Insulate one phase's moving contacts from each other at 1,000 V on a tap changer's shaft, in 90 °C oil. With x outward from the shaft axis, y across and z above contact level, the part bolts to a saddle at x=66 (two M8, y=0, z=0 and 70), stays below a bridge at z=92, and holds two finger holders at |y|=14 to 46, pushed inward by 91 N each (M6 at x=151, z=21 and x=141, z=−20), and two 48 mm interrupters at x=104, y=±27, pressing 170 N each onto 8 mm copper links topped at z=−43. Screws enter from below (M10 under each interrupter, M8 at x/y 153/30, M5 at 120/−20.5 and 120/−35.5, lug M6 at 87/−35), the second link covers x=76.5–127, y=−43 to −13, and a 6.3 mm lead with 12 mm lug crosses the +y side at x=140, z=54, then runs back outside; 900 yearly.

The part must insulate and carry load in hot oil, and it has seats on many sides. Cast epoxy does both, and a simple casting mould suits 900 a year.

It is a box open at the top and front, so holders and interrupters can be put in. The back is 10 mm thick, the cheeks 8 mm and the floor 22 mm. The interrupters span 102 mm but the cheeks stand 92 mm apart, so windows make room for them.

Resin in a current joint would creep and loosen it. Holes of 21 and 18 mm therefore let the stem and holder screws bear directly on the copper links. The second link has no holder to fix it, so a 3 mm kerb locates it with 0.4 mm of play and two M5 hold it. A recess below thins the floor to 11 mm there and gives room for a driver. A side channel keeps the lug from turning.

The lead crosses through a 19 mm hole, wide enough for its lug, with edges rounded to 2 mm. Outside, a rib with two slots takes its ties.

The model, in FreeCAD:

```python
"""Contact carrier."""

import math

import FreeCAD as App
import Part
from FreeCAD import Vector

SADDLE_X = 66
CLAMP_ZS = [0, 70]
CHEEK_IN = 46
CHEEK_OUT = 54
FLOOR_Z = -51
SEAT_Z = -43
BRIDGE_Z = 92
BOTTLE_X = 104
BOTTLE_Y = 27
FINGER_Y = 30
HOLDER_BOLT_X = 153
HOLDER_LUG_X = 140
CHEEK_SCREWS = [(151, 21), (141, -20)]
STEM_LINK_X1 = 127
STEM_LINK_Y = -28
STEM_LINK_W = 30
STEM_LINK_PLAY = 0.4
STEM_LINK_BOLTS, STEM_LINK_SEAT = [(120, STEM_LINK_Y + side * 7.5) for side in (1, -1)], FLOOR_Z - 11
STEM_LUG_X, STEM_LUG_Y, LUG_WAY_W, LUG_WAY_H, DRIVER_ROOM = 87, -35, 14, 12, 12
CROSSING_Z, CROSSING_D, RIB_Y, RIB_T, RIB_TIES = 54, 19, 70, 8, [112, 76]
TIE_SLOT_L, TIE_SLOT_W, TIE_BAR = 7, 3, 5  # for ties 3.6 wide

UPRIGHT = App.Placement()
SIDE = App.Placement(Vector(), App.Rotation(Vector(1, 0, 0), 90))  # x, y, z become x, z, -y
FRONT = App.Placement(Vector(), App.Rotation(Vector(1, 1, 1), 120))  # x, y, z become y, z, x


def on(points, z):
    return [Vector(x, y, z) for x, y in points]


def outline(points):
    """A polygon; a third number rounds that corner."""
    corners = []
    for i, (x, y, *rounding) in enumerate(points):
        corner = Vector(x, y, 0)
        if not rounding:
            corners.append([corner])
            continue
        radius = rounding[0]
        a = (Vector(*points[i - 1][:2]) - corner).normalize()
        b = (Vector(*points[(i + 1) % len(points)][:2]) - corner).normalize()
        angle = a.getAngle(b) / 2
        reach = radius / math.tan(angle)
        middle = (a + b).normalize() * (radius / math.sin(angle) - radius)
        corners.append([corner + a * reach, corner + middle, corner + b * reach])
    edges = []
    for i, corner in enumerate(corners):
        edges.append(Part.LineSegment(corners[i - 1][-1], corner[0]).toShape())
        if len(corner) == 3:
            edges.append(Part.Arc(*corner).toShape())
    return Part.Face(Part.Wire(edges))


def slab(points, z0, z1, at=UPRIGHT):
    face = outline(points).translated(Vector(0, 0, z0))
    return face.extrude(Vector(0, 0, z1 - z0)).transformed(at.toMatrix())


def block(x0, x1, y0, y1, z0, z1):
    return Part.makeBox(x1 - x0, y1 - y0, z1 - z0, Vector(x0, y0, z0))


def drilled(places, d, depth, way=Vector(0, 0, -1)):
    return [Part.makeCylinder(d / 2, depth, place, way) for place in places]


BOTTLES = [(BOTTLE_X, BOTTLE_Y), (BOTTLE_X, -BOTTLE_Y)]  # main, transition

back, front, foot = SADDLE_X + 10, 166, -73
end, half = STEM_LINK_X1 + STEM_LINK_PLAY, STEM_LINK_W / 2 + STEM_LINK_PLAY
(bolt_x, inner), (_, outer) = STEM_LINK_BOLTS
recess = [(STEM_LUG_X - DRIVER_ROOM, outer - DRIVER_ROOM), (bolt_x + DRIVER_ROOM, outer - DRIVER_ROOM),
          (bolt_x + DRIVER_ROOM, inner + DRIVER_ROOM), (STEM_LUG_X - DRIVER_ROOM, inner + DRIVER_ROOM)]
r, cheek = CROSSING_D / 2, CHEEK_OUT - CHEEK_IN

body = slab([(SADDLE_X, foot, 5), (front, foot, 10), (front, BRIDGE_Z, 10), (SADDLE_X, BRIDGE_Z)], -CHEEK_OUT, CHEEK_OUT, SIDE)
body = body.cut(block(back, front, -CHEEK_IN, CHEEK_IN, FLOOR_Z, BRIDGE_Z))
for x0, x1, z0, z1 in ((80, 132, FLOOR_Z, 45), (88, 126, 62, 82)):
    body = body.cut(slab([(x0, z0, 4), (x1, z0, 4), (x1, z1, 4), (x0, z1, 4)], -60, 60, SIDE))

# The kerb locates the transition link; its sides lean by 10 degrees, round the inner corners too
top = FLOOR_Z + 3
lean = 3 * math.tan(math.radians(10))
wide = half + 4
kerb = slab([(back - 4, FLOOR_Z), (end + 4, FLOOR_Z), (end + 4 - lean, top), (back - 4, top)], -wide, wide, SIDE)
kerb = kerb.common(slab([(-wide, FLOOR_Z), (wide, FLOOR_Z), (wide - lean, top), (lean - wide, top)], back - 5, end + 5, FRONT))
corner = Part.makeCone(0, lean, 3, Vector(end, half, FLOOR_Z), Vector(0, 0, 1), 90)
kerb = kerb.cut([
    slab([(back - 5, FLOOR_Z), (end, FLOOR_Z), (end + lean, top), (back - 5, top)], -half, half, SIDE),
    slab([(-half, FLOOR_Z), (half, FLOOR_Z), (half + lean, top), (-half - lean, top)], back - 5, end, FRONT),
    corner,
    corner.mirror(Vector(0, 0, 0), Vector(0, 1, 0)),
])
body = body.fuse(kerb.translated(Vector(0, STEM_LINK_Y, 0))).removeSplitter()

body = body.cut(drilled(on([BOTTLES[0], (HOLDER_BOLT_X, FINGER_Y)], FLOOR_Z), 21, 25))
body = body.cut(drilled(on(BOTTLES[1:], FLOOR_Z), 18, 25))
body = body.cut(drilled(on(STEM_LINK_BOLTS, FLOOR_Z), 5.8, 25))
body = body.cut(slab([(x, y, DRIVER_ROOM) for x, y in recess], foot, STEM_LINK_SEAT))  # room for a driver at the link's screws
body = body.cut(drilled([Vector(back, 0, z) for z in CLAMP_ZS], 8.5, 10, Vector(-1, 0, 0)))
body = body.cut(drilled([Vector(x, CHEEK_OUT, z) for x, z in CHEEK_SCREWS], 6.2, 2 * CHEEK_OUT, Vector(0, -1, 0)))

# The interrupter lead's lug slides in under the link, where it can't turn; its screw is reached from below
body = body.cut(drilled(on([(STEM_LUG_X, STEM_LUG_Y)], FLOOR_Z), LUG_WAY_W, 25))
body = body.cut(block(STEM_LUG_X - LUG_WAY_W / 2, STEM_LUG_X + LUG_WAY_W / 2, -CHEEK_OUT, STEM_LUG_Y, FLOOR_Z - LUG_WAY_H, SEAT_Z))

# The finger lead passes the far cheek with its lug on, and is tied to a rib
crossing = outline([(0, 1), (r + 3, 1), (r + 3, 0), (r, 0, 2), (r, -cheek, 2), (r + 3, -cheek), (r + 3, -cheek - 1), (0, -cheek - 1)])
crossing = crossing.revolve(Vector(0, 0, 0), Vector(0, 1, 0), 360)
body = body.cut(crossing.translated(Vector(HOLDER_LUG_X, CHEEK_OUT, CROSSING_Z)))

rib = slab([(SADDLE_X, CHEEK_OUT), (RIB_TIES[0] + 14, CHEEK_OUT), (RIB_TIES[0] + 14, RIB_Y, 10), (SADDLE_X, RIB_Y, 5)],
           CROSSING_Z - RIB_T / 2, CROSSING_Z + RIB_T / 2)
u, v = (TIE_SLOT_L - TIE_SLOT_W) / 2, TIE_SLOT_W / 2
slot = Part.Face(Part.Wire([
    Part.LineSegment(Vector(-u, -v, 0), Vector(u, -v, 0)).toShape(),
    Part.Arc(Vector(u, -v, 0), Vector(u + v, 0, 0), Vector(u, v, 0)).toShape(),
    Part.LineSegment(Vector(u, v, 0), Vector(-u, v, 0)).toShape(),
    Part.Arc(Vector(-u, v, 0), Vector(-u - v, 0, 0), Vector(-u, -v, 0)).toShape(),
])).extrude(Vector(0, 0, RIB_T))
for x in RIB_TIES:
    rib = rib.cut(slot.translated(Vector(x, RIB_Y - TIE_BAR - TIE_SLOT_W / 2, CROSSING_Z - RIB_T / 2)))

result = body.fuse(rib).removeSplitter()
Part.show(result)
```
